Inside a two-stage cartridge valve, one piece carries the pilot's sealing edge, closes the room behind the main poppet and stops that poppet. Positions run from its rear face toward the nose.

- Behind: a sleeve with an 18 mm bore, stepping to 14 mm at 0.
- Ahead: a nose, 17.96 mm outside, 9 mm bore, screwed up against this piece at any angle. Two check valves, 2.53 mm outside with a 1 mm passage, lie flush in its end at 6.5 mm radius and must not creep out.
- Pilot cone: 90 degrees, guide 5.35 mm, sealing on 1.1 mm. Its needle's tip is 2 mm behind that line and must stand 0.8 mm behind the rear face, within 0.05.
- Poppet: slides in the 9 mm bore, rear face at 17 when shut. Allow it 2 mm.
- Pilot oil leaves at the rear and must return to both check valves.
- 315 bar in the poppet's room; up to 2 kN from the poppet.
- Quantity: 2,000 a year.

The sealing edge, the cone's guide and the poppet's stop share one axis, so I turn them as one piece: a 17.8 x 3 mm flange, clamped between sleeve and nose, with an 8.96 mm spigot.

The spigot ends at 15 mm and stops the poppet after 2 mm. Its thinnest section, 7.4 over 5.4 mm under the O-ring groove, takes the 2 kN at 100 MPa. The groove also holds a backup ring.

The cone runs in a 5.4 mm bore. Its floor is 1.2 mm thick, which puts the needle 0.8 mm behind the rear face. Under 315 bar that floor bends to about 120 MPa at its rim.

The nose can stop at any angle, so a ring-shaped gallery, 1.5 x 0.8 mm, joins both check valves to two 1.2 mm holes. It is narrower than the valves, so its rims hold them in.

The material is quenched and tempered 42CrMo4, nitrided against wear at the edge. Bore and seat are then ground in one holding.

The part in FreeCAD (millimetres):

```python
"""Pilot seat. Clamped between nose and sleeve; its end is the poppet's stop. The gallery leads the pilot oil to both check valves, and its rims keep them in.
stock: left for grinding."""

import FreeCAD as App
import Part
from FreeCAD import Vector

FIT = 0.04  # spigots and seal lands
EDGE = 0.3  # broken edges
POPPET_D = 9
PILOT_RING = (7, 1)
SQUEEZE = 0.2
BULGE = 0.6
BACKUP_T = 1.2
PILOT_D, PILOT_WALL = 1.1, 1.2  # 315 bar holds the cone shut with 30 N
PILOT_FLANGE_D, PILOT_FLANGE_T, PILOT_SEAT_L, PILOT_BORE, PILOT_GROOVE_AT = 17.8, 3, 15, 5.4, 10.5
GALLERY_R, GALLERY_W, GALLERY_DEPTH = 6.7, 1.5, 0.8
VENT_D = 1.2


def rod(d, z0, z1):
    return Part.makeCylinder(d / 2, z1 - z0, Vector(0, 0, z0))


def groove(d, root, z, width):
    return rod(d + 1, z, z + width).cut(rod(root, z, z + width))


def rim(part, d, z):
    return [
        e for e in part.Edges
        if isinstance(e.Curve, Part.Circle)
        and abs(2 * e.Curve.Radius - d) < 1e-3
        and (e.Curve.Center - Vector(0, 0, z)).Length < 1e-3
    ]


def bevel(part, d, z, across=EDGE):
    """Chamfers the round edge of diameter d at z."""
    return part.makeChamfer(across, rim(part, d, z))


def seal_root(d, ring):
    return max(round(d - 2 * ring[1] * (1 - SQUEEZE), 1), ring[0])


def seal_groove(d, ring, z, backups):
    """Land, root, start and width of the groove for an O-ring and its backup rings."""
    return d, seal_root(d, ring), z, ring[1] + BULGE + backups * BACKUP_T


PILOT_GROOVE = seal_groove(POPPET_D, PILOT_RING, PILOT_GROOVE_AT, 1)
stock = 0

spigot = POPPET_D - FIT + stock
p = rod(PILOT_FLANGE_D, 0, PILOT_FLANGE_T)
p = p.fuse(rod(spigot, PILOT_FLANGE_T, PILOT_SEAT_L)).removeSplitter()
p = p.cut(rod(PILOT_BORE - stock, PILOT_WALL + stock / 2, PILOT_SEAT_L))
p = p.cut(rod(PILOT_D, 0, PILOT_SEAT_L))
p = p.cut(groove(*PILOT_GROOVE))
p = bevel(p, spigot, PILOT_SEAT_L)
p = bevel(p, PILOT_FLANGE_D, 0)

gallery = rod(2 * GALLERY_R + GALLERY_W, PILOT_FLANGE_T - GALLERY_DEPTH, PILOT_FLANGE_T)
gallery = gallery.cut(rod(2 * GALLERY_R - GALLERY_W, PILOT_FLANGE_T - GALLERY_DEPTH, PILOT_FLANGE_T))
p = p.cut(gallery)
for x in (GALLERY_R, -GALLERY_R):
    p = p.cut(Part.makeCylinder(VENT_D / 2, PILOT_FLANGE_T, Vector(x, 0, 0)))

result = p.removeSplitter()
Part.show(result)
```
